At the end of each quadcopter arm we need a housing that joins the arm to the motor's carrier and shelters the speed controller.

The origin is where the rotor's axis crosses the arm's axis; z is up. The arm tube is 34.925 mm across and ends 29 mm short of the origin. The carrier sits at z = 23 and fits over a rim with a 59.5 mm bore, 2 mm deep. Four M3 screws enter it from below on a 24.5 mm radius, at 60, 120, 240 and 300° from the outward direction. Metal sleeves, 4.8 mm across with 6.35 mm heads, take their clamping force between z = -1 and 23.

The 55 mm board hangs from the carrier, notched 9.2 mm wide round the sleeves. Its plugs reach z = -11, and their wires loop down to z = -29. Cooling air must pass. Thrust is 28 N and torque 0.6 N m. Make 600 a year, for outdoor use.

A cup with a side socket, lugs and vents would be slow to machine 600 times a year, so it is injection-moulded in glass-filled nylon. The mould parts on the arm's axis. A core forms the cup from above and one slide the socket.

The cup is 60 mm across at the parting line, with a wall 2 mm thick there and 1.4 mm at the rim, and reaches z = -35 so that the wire loops fit. Its outside drafts 1° and its core 0.6°. Four flutes run up from below to z = 0, so the screws and sleeve heads stay outside the electronics. Above them, lugs hold the sleeves, and the nylon carries no clamping force.

The socket overlaps the tube by 19 mm for adhesive. Thrust bends it with only 28 x 48 = 1,340 N mm at its mouth. Bosses above and below take two blind rivets as a second hold. Two webs brace the socket to the floor, where three 24 x 3 mm slots let air through.

CAD program (CadQuery, mm):

```python
"""Pod. A cup for the speed controller. Four flutes let the carrier's screws in from below."""

import cadquery as cq
from math import cos, radians, sin, tan

LEAD_IN = 0.4
RIVET_HOLE = 3.3
BOND = 0.3  # on the diameter of a bonded socket
ARM_D = 34.925
POD_D, POD_TOP, POD_BOTTOM, POD_WALL, POD_ROUND = 60, 23, -35, 2, 7
POD_DRAFT, CORE_DRAFT = 1, 0.6
POD_FILLET, POD_PARTING_R = POD_WALL / 2, 30  # in the inside corners, and where the two drafts meet
SOCKET_D, SOCKET_END, SOCKET_STOP, SOCKET_WAY = 39.4, 48, 29, 32
POD_RIVET_X, POD_BOSS_D, POD_BOSS_Z = 39, 8, 20.8
POD_SCREW_R, POD_SCREW_ANGLES = 24.5, (60, 120, 240, 300)
FLUTE_W, POD_LUG_W, POD_LUG_RAMP = 6.8, 8.6, 3
LIMITER_HOLE = 4.9
CHIN_Y, CHIN_T, CHIN_END = 7.5, 1.6, 24
VENT_L, VENT_W, VENT_PITCH = 24, 3, 7


def polar(r, angle):
    return r * cos(radians(angle)), r * sin(radians(angle))


def creases(part):
    """The edges at which two faces meet at an angle."""
    edges = []
    for edge in part.Edges():
        middle = edge.positionAt(0.5)
        normals = [face.normalAt(middle) for face in edge.ancestors(part, "Face").Faces()]
        if normals[0].getAngle(normals[-1]) > radians(20):
            edges.append(edge)
    return edges


POD_SCREWS = [polar(POD_SCREW_R, a) for a in POD_SCREW_ANGLES]


def pod_lobe(angle, sections):
    """A slot that runs outward from a screw, through (height, width) sections."""
    x, y = polar(POD_SCREW_R + 5, angle)
    wires = [
        cq.Workplane("XY", origin=(x, y, z)).slot2D(10 + width, width, angle).val()
        for z, width in sections
    ]
    return cq.Solid.makeLoft(wires, True)


def pod_room():
    floor, r, lean = POD_BOTTOM + POD_WALL, POD_D / 2 - POD_WALL, tan(radians(CORE_DRAFT))
    room = (
        cq.Workplane("XZ")
        .polyline([(0, floor), (r + floor * lean, floor), (r + POD_TOP * lean, POD_TOP), (0, POD_TOP)])
        .close()
        .revolve(360, (0, 0, 0), (0, 1, 0))
        .faces("<Z").edges().fillet(POD_ROUND - POD_WALL)
    )
    flute = [(z, FLUTE_W + 2 * POD_WALL - 2 * (z - POD_BOTTOM) * lean) for z in (POD_BOTTOM, POD_WALL)]
    lug = [(z, POD_LUG_W - 2 * z * lean) for z in (POD_WALL + POD_LUG_RAMP, POD_TOP + 1)]
    for angle in POD_SCREW_ANGLES:
        room = room.cut(pod_lobe(angle, flute + lug))
    corners = [e for e in creases(room.val()) if e.positionAt(0.5).z < POD_TOP - 1]
    return room.newObject(corners).fillet(POD_FILLET)


def pod_bore():
    r = (ARM_D + BOND) / 2
    return (
        cq.Workplane("XY")
        .polyline([
            (0, 0), (0, SOCKET_WAY / 2 - 0.4), (-SOCKET_STOP, SOCKET_WAY / 2), (-SOCKET_STOP, r),
            (LEAD_IN - SOCKET_END, r), (-SOCKET_END, r + LEAD_IN),
            (-SOCKET_END - 1, r + LEAD_IN), (-SOCKET_END - 1, 0),
        ])
        .close()
        .revolve(360, (0, 0, 0), (1, 0, 0))
    )


r, lean = POD_D / 2, tan(radians(POD_DRAFT))
core_lean = tan(radians(CORE_DRAFT))

# Two drafted ribs under the socket
root = (CHIN_T - POD_BOTTOM * lean) / 2
tip = root + POD_BOTTOM * core_lean
chin_side = (
    cq.Workplane("XZ")
    .polyline([
        (-SOCKET_END, 0), (-SOCKET_END, 3 - SOCKET_D / 2),
        (-CHIN_END, POD_BOTTOM + POD_FILLET), (-CHIN_END, 0),
    ])
    .close()
    .extrude(POD_D, both=True)
)
chin = (
    cq.Workplane("YZ", origin=(0, CHIN_Y, -SOCKET_D / 4))
    .polyline([(-root, 0), (root, 0), (tip, POD_BOTTOM), (-tip, POD_BOTTOM)])
    .close()
    .extrude(-2 * SOCKET_END)
    .intersect(chin_side)
    .mirror("XZ", union=True)
)

# The cup, with an arc where the two drafts meet
parting_z = POD_PARTING_R * sin(radians(POD_DRAFT))
pod = (
    cq.Workplane("XZ")
    .moveTo(0, POD_BOTTOM)
    .lineTo(r + POD_BOTTOM * lean, POD_BOTTOM)
    .lineTo(r - parting_z * lean, -parting_z)
    .tangentArcPoint((r - parting_z * lean, parting_z), relative=False)
    .lineTo(r - POD_TOP * lean, POD_TOP)
    .lineTo(0, POD_TOP)
    .close()
    .revolve(360, (0, 0, 0), (0, 1, 0))
    .faces("<Z").edges().fillet(POD_ROUND)
)

# The socket, filleted where it leaves the cup
pod = pod.union(cq.Workplane("YZ").circle(SOCKET_D / 2).extrude(-SOCKET_END))
pod = pod.edges(
    cq.selectors.BoxSelector((-r - 3, -r, POD_BOTTOM), (-r / 2, r, POD_TOP), boundingbox=True)
).fillet(POD_FILLET)

# The chin, filleted all round its root; its own sloping edges stay sharp
near_chin = [
    cq.selectors.BoxSelector(
        (-SOCKET_END - 1, side * (CHIN_Y - CHIN_T), POD_BOTTOM - 1),
        (0, side * (CHIN_Y + CHIN_T), 0),
        boundingbox=True,
    )
    for side in (-1, 1)
]
pod = pod.union(chin)
pod = pod.edges(near_chin[0] + near_chin[1]).edges("|X or (not %LINE)").fillet(POD_FILLET)

# The rivet's bosses, above and below the socket
boss_r = POD_BOSS_D / 2
boss = (
    cq.Workplane("XZ", origin=(-POD_RIVET_X, 0, 0))
    .polyline([
        (0, -POD_BOSS_Z), (boss_r, -POD_BOSS_Z), (boss_r + POD_BOSS_Z * lean, 0),
        (boss_r, POD_BOSS_Z), (0, POD_BOSS_Z),
    ])
    .close()
    .revolve(360, (0, 0, 0), (0, 1, 0))
)
pod = pod.union(boss)
pod = pod.edges(
    cq.selectors.BoxSelector(
        (-POD_RIVET_X - boss_r - 1, -boss_r - 1, 0.5 - POD_BOSS_Z),
        (-POD_RIVET_X + boss_r + 1, boss_r + 1, POD_BOSS_Z - 0.5),
        boundingbox=True,
    )
).fillet(POD_FILLET / 2)

# Flutes, room and bore
flute_w = FLUTE_W + 0.6
for angle in POD_SCREW_ANGLES:
    pod = pod.cut(pod_lobe(angle, [(POD_BOTTOM - 1, flute_w), (0, flute_w - 2 * (1 - POD_BOTTOM) * core_lean)]))
pod = pod.cut(pod_room()).cut(pod_bore())

# Rivet and screw holes
pod = pod.cut(cq.Workplane("XY").center(-POD_RIVET_X, 0).circle(RIVET_HOLE / 2).extrude(POD_D, both=True))
for x, y in POD_SCREWS:
    pod = pod.cut(
        cq.Solid.makeCone(LIMITER_HOLE / 2, LIMITER_HOLE / 2 + POD_TOP * core_lean, POD_TOP, cq.Vector(x, y, 0))
    )

# Vents in the floor
vents = (
    cq.Workplane("XY", origin=(0, 0, POD_BOTTOM))
    .pushPoints([(0, -VENT_PITCH), (0, 0), (0, VENT_PITCH)])
    .slot2D(VENT_L, VENT_W)
    .extrude(POD_WALL)
)
result = pod.cut(vents)
```
